Under the main rubber bushing of a skateboard truck goes a part that spreads its load on the aluminium base and keeps it from creeping sideways. Heights are from the base's flat seat, on the axis of the steering bolt.

The seat is about 18.6 mm wide with rounded edges, narrower than the bushing. The bolt is 9.525 mm and passes through. The bushing's lower end is 20 mm across with a 2 mm edge radius, and it swells to 21.6 mm about 3 mm further up. It bulges when squeezed, and needs at least 1 mm a side for that. The hanger's underside is about 12.5 mm above the seat at rest and tips down by 21° at full steer.

It carries up to 2,000 N along the bolt, outdoors in the wet. We build 100,000 trucks a year, with one in each.

A flat washer would carry the load but let the rubber walk out, so this one is a shallow cup. It is blanked and drawn from 1.5 mm DC01 steel strip, which takes the bend without cracking, then zinc plated against the wet.

The cup is 27.4 mm across and 4.7 tall. Inside it measures 24.4, which leaves the bushing about 1.4 mm a side to bulge into before the rim holds it. The rim stays low, because the hanger tips down toward it.

The outer bend is 5 mm, generous for drawing, and leaves a flat of 17.4 on the seat. Its inside radius of 3.5 clears the bushing's edge.

The hole is 10 mm, 0.24 a side over the bolt. It is pierced after drawing, so that the draw can't stretch it out of round.

The part in CadQuery (millimetres):

```python
"""Lower washer."""

import cadquery as cq

LOWER_T = 1.5
WASHER_BORE = 10
LOWER_WASHER = (27.4, 4.7, 5, LOWER_T)


def round_can(d, bend, inset=0):
    """The outside of a cup washer, or with an inset its inside."""
    return (
        cq.Workplane("XY")
        .workplane(offset=inset)
        .circle(d / 2 - inset)
        .extrude(2 * bend)
        .faces("<Z")
        .edges()
        .fillet(bend - inset)
    )


def cup_washer(d, height, bend, t):
    below_rim = cq.Workplane("XY").box(2 * d, 2 * d, height, centered=(True, True, False))
    return (
        round_can(d, bend)
        .cut(round_can(d, bend, t))
        .intersect(below_rim)
        .faces("<Z")
        .workplane(origin=(0, 0, 0))
        .hole(WASHER_BORE)
    )


result = cup_washer(*LOWER_WASHER)
```
